- Joins a robot's two hands, holds a lift-off tray and carries five sensors below it.
- Datum: floor, midline, wheel axle; distances are to each side / forward / up.
- Palms: steel plates 28 x 88, centred 187 / 256, tops 915 up, with M5 threads at 186 / 264 and 186 / 290.
- Tray: magnetic steel, 460 x 320 x 20, with a 12 mm flat rim and sides sloping inward below it, 25° from upright; centred 290 forward, underside 925 up.
- Four rubber-coated magnets, 22 x 6, M4 thread, are supplied.
- Ultrasonic sensors, M16: 105 / 285 / 890, facing 25° below level; one on the midline, 184 / 886, facing 50° below.
- Infrared sensors, M12: 55 / 285 / 890, facing 25° below.
- Loads: 10 kg on the tray, plus a hand's 150 N anywhere on it, out to the front corners.
- Wiped daily; 150 a year.

One sheet can do all three jobs: 4 mm aluminium 5052-H32, laser-cut and bent. With the 6 mm magnets on top, 4 mm also fills the gap from palm to tray exactly.

A bridge ties the palms together. From it two wings run forward to 410 mm, so that the front magnets sit near the tray's edge. With a hand on its corner, one magnet carries up to about 240 N. At the palm's front edge, 240 N x 95 mm bends a wing 79 mm wide: about 110 MPa averaged over the section, against a yield near 190.

Four bent lugs stand up under the tray's rim, two at the sides and two behind, and locate the pan. The magnets alone hold it forward, so it still lifts straight off.

A lip 250 mm wide folds down at the front for four sensors, and a 40 mm tab behind it for the fifth. The bends set the angles, so nobody has to aim a sensor.

The model, in CadQuery:

```python
"""Carrier. x = 0 is the midline and y = 0 the wheel axle, with forward along -y; z = 0 is the sheet's underside, 915 above the floor."""

import math

import cadquery as cq

ARM_X = 192
TRAY_W = 460
TRAY_D = 320
TRAY_Y = -290
CLEAR = {3: 3.4, 4: 4.5, 5: 5.5, 6: 6.6, 8: 9}
PLATE = 4
PALM_SCREWS = [(-6, -264), (-6, -290)]  # x from ARM_X, y from the wheel axle
CARRIER_BACK = -154
CARRIER_WAIST = -228
CARRIER_FRONT = -300
CARRIER_WING = [(168, -410), (206, -410), (210, -300), (210, -222), (162, -208), (162, CARRIER_BACK), (128, CARRIER_BACK), (100, CARRIER_WAIST)]
CARRIER_LIP, CARRIER_TAB = (250, 45, CARRIER_FRONT + PLATE / 2, 25), (40, 63, -221, 50)  # for the sensors: width, length, y of the fold, degrees that they look below level
TRAY_LUG_H, SIDE_LUG_W, SIDE_LUG_Y, TRAY_LUG_INSET = 25, 30, -262, 11  # four lugs stand under the tray's rim and locate its pan
CUSHIONS = [(side * x, y) for x, y in ((187, -395), (146, -170)) for side in (-1, 1)]
INFRARED_D = 12
ULTRASONIC_D = 16
SENSOR_EDGE, ULTRASONIC_X, INFRARED_X = 15, 105, 55
PANEL_PLAY = 0.25


def folded(plane, points, thickness, radius):
    """The section of a folded sheet whose middle runs through points."""
    start, fold, tip = (cq.Vector(*point) for point in points)
    before, after = (fold - start).normalized(), (tip - fold).normalized()
    setback = (radius + thickness / 2) * math.tan(before.getAngle(after) / 2)
    enter, leave = fold - before * setback, fold + after * setback
    n1, n2 = (cq.Vector(-v.y, v.x, 0) * (thickness / 2) for v in (before, after))

    def xy(v):
        return (v.x, v.y)

    return (
        plane.moveTo(*xy(start + n1))
        .lineTo(*xy(enter + n1))
        .tangentArcPoint(xy(leave + n2), relative=False)
        .lineTo(*xy(tip + n2))
        .lineTo(*xy(tip - n2))
        .lineTo(*xy(leave - n2))
        .tangentArcPoint(xy(enter - n1), relative=False)
        .lineTo(*xy(start - n1))
        .close()
    )


def sensor_seat(flange, x):
    """A sensor's place on the carrier's lip or tab; its z is the way that it looks."""
    _, length, y, dip = flange
    return cq.Location((x, y, PLATE / 2), (90 + dip, 0, 0)) * cq.Location((0, SENSOR_EDGE - length, PLATE / 2))


ULTRASONIC_SEATS = [sensor_seat(CARRIER_LIP, ULTRASONIC_X), sensor_seat(CARRIER_LIP, -ULTRASONIC_X), sensor_seat(CARRIER_TAB, 0)]
INFRARED_SEATS = [sensor_seat(CARRIER_LIP, INFRARED_X), sensor_seat(CARRIER_LIP, -INFRARED_X)]

lip, bend = CARRIER_LIP[0], CARRIER_FRONT + 3 * PLATE
half = [(lip / 2, bend + 1), (lip / 2, bend + 8), (lip / 2 + 6, bend + 8), (lip / 2 + 6, CARRIER_FRONT), *CARRIER_WING]
outer, inner = (x for x, y in CARRIER_WING if y == CARRIER_BACK)
beside, behind = TRAY_W / 2 - TRAY_LUG_INSET, TRAY_Y + TRAY_D / 2 - TRAY_LUG_INSET

carrier = (
    cq.Workplane("XY")
    .polyline(half + [(-x, y) for x, y in reversed(half)])
    .close()
    .extrude(PLATE)
    .edges("|Z")
    .filter(lambda e: (abs(e.Center().x) > lip / 2 + 10 or e.Center().y > bend + 10) and e.Center().y < CARRIER_BACK - 1)
    .fillet(10)
    .edges("|Z")
    .filter(lambda e: abs(e.Center().y - bend - 8) < 0.01)
    .fillet(2)
    .pushPoints(CUSHIONS)
    .circle(CLEAR[4] / 2)
    .cutBlind(PLATE)
    .pushPoints([(side * (ARM_X + x), y) for side in (-1, 1) for x, y in PALM_SCREWS])
    .circle(CLEAR[5] / 2)
    .cutBlind(PLATE)
)

for root, (width, length, y, dip) in ((bend + 1, CARRIER_LIP), (CARRIER_WAIST, CARRIER_TAB)):
    down = cq.Vector(0, math.sin(math.radians(dip)), -math.cos(math.radians(dip)))
    tip = (y + down.y * length, PLATE / 2 + down.z * length)
    flange = (
        folded(cq.Workplane("YZ"), [(root, PLATE / 2), (y, PLATE / 2), tip], PLATE, PLATE)
        .extrude(width / 2, both=True)
        .faces(cq.selectors.DirectionMinMaxSelector(down))
        .edges("#X")
        .fillet(6)
    )
    carrier = carrier.union(flange)

for side in (-1, 1):
    side_lug = folded(
        cq.Workplane("XZ", origin=(0, SIDE_LUG_Y, 0)),
        [(side * ARM_X, PLATE / 2), (side * beside, PLATE / 2), (side * beside, TRAY_LUG_H)],
        PLATE,
        PLATE,
    ).extrude(SIDE_LUG_W / 2, both=True)
    back_lug = folded(
        cq.Workplane("YZ", origin=(side * (outer + inner) / 2, 0, 0)),
        [(CARRIER_BACK, PLATE / 2), (behind, PLATE / 2), (behind, TRAY_LUG_H)],
        PLATE,
        PLATE,
    ).extrude((outer - inner) / 2, both=True)
    carrier = carrier.union(side_lug).union(back_lug)

for seats, d in ((ULTRASONIC_SEATS, ULTRASONIC_D), (INFRARED_SEATS, INFRARED_D)):
    for seat in seats:
        carrier = carrier.cut(cq.Workplane(cq.Plane(seat)).circle((d + PANEL_PLAY) / 2).extrude(3 * PLATE / 2, both=True))

result = carrier
```
